Cutlery lies in a wide, shallow drawer. This part is the drawer's bottom, and it goes in last, from the rear. Measure from the rear face of the drawer front.

- Sides: inner faces 449.1 mm apart, with grooves 6 mm deep and 6.4 mm high along their whole length.
- Drawer front: a groove of the same depth and height, in line with them.
- Drawer back: from 365 to 380 mm, its lower edge 6 mm above the lower face of the grooves.
- Load: 50 N, evenly spread.
- It must not rattle or drop out as humidity changes from 30 to 65%.
- 800 a year.

Plywood 6 mm thick slides into the 6.4 mm grooves and under the drawer back. Since it hardly swells, it can be glued on all four sides, which ends any rattle and braces the box.

The brief leaves it no play under the back, though: a sheet sold as 6 mm may measure up to 6.4 mm, and is then up to 0.4 mm too thick to pass. The back's designer is therefore asked to raise its lower edge by 0.4 mm, level with the top of the grooves, before any are made. Three 3 × 16 mm countersunk screws, up through the bottom into the back, then close the gap for the glue. Their 3.5 mm holes, 150 mm apart, let them draw the bottom up tight. Once it is in, 2.1 mm pilot holes are drilled through these, 12 mm deep into the back.

The panel is 460.1 mm wide, 0.5 mm short of each groove's bottom, so it never forces the sides apart. It starts 0.5 mm short of the bottom of the front groove and ends flush with the rear of the drawer back: 385.5 mm in all.

Taken as a strip that spans only from side to side, with plywood at 7 GPa, it sags 5 × 50 × 449³ / (384 × 7,000 × 6,940) = 1.2 mm. The front groove and the glued back reduce that. Once the back is raised, a sawn rectangle with three countersunk holes does the job.

The part in FreeCAD (millimetres):

```python
"""Drawer bottom."""

import FreeCAD as App
import Part
from FreeCAD import Vector

WIDTH = 1220
PLY = 6
SIDE_T = 25
MULLION = 36
HALF = WIDTH / 2
INNER = WIDTH - 2 * SIDE_T
REVEAL = 2
GAP = 3
DOOR_W = HALF - REVEAL - MULLION / 2 - GAP
DOOR_X = HALF - REVEAL - DOOR_W / 2
BOX_D = 380
BOX_T = 15
HOUSING = 6
SCREW_HOLE, SCREW_HEAD = 3.5, 6.5  # for 3 x 16 countersunk screws, up into the drawer back
SCREWS_X = (-150, 0, 150)
BEARER_T = 18
SLIDE_W = 12.7
SLIDE_GAP = SLIDE_W + 0.25  # from bearer to drawer side; a slide opens to 0.5 over its width and never closes under it
BEARER_X = INNER / 2 - DOOR_X - BEARER_T / 2  # from the drawer's middle
BOX_W = 2 * (BEARER_X - SLIDE_GAP) - BEARER_T
BOX_IN = BOX_W - 2 * BOX_T

bottom_w = BOX_IN + 2 * HOUSING - 1
bottom = Part.makeBox(
    bottom_w,
    BOX_D + HOUSING - 0.5,
    PLY,
    Vector(-bottom_w / 2, 0.5 - HOUSING, 0),
)

# Countersunk from below, under the middle of the back's thickness
sink_depth = (SCREW_HEAD - SCREW_HOLE) / 2  # 90 degree head
for x in SCREWS_X:
    pos = Vector(x, BOX_D - BOX_T / 2, 0)
    hole = Part.makeCylinder(SCREW_HOLE / 2, PLY, pos)
    sink = Part.makeCone(SCREW_HEAD / 2, SCREW_HOLE / 2, sink_depth, pos)
    bottom = bottom.cut(hole.fuse(sink))

result = bottom
Part.show(result)
```
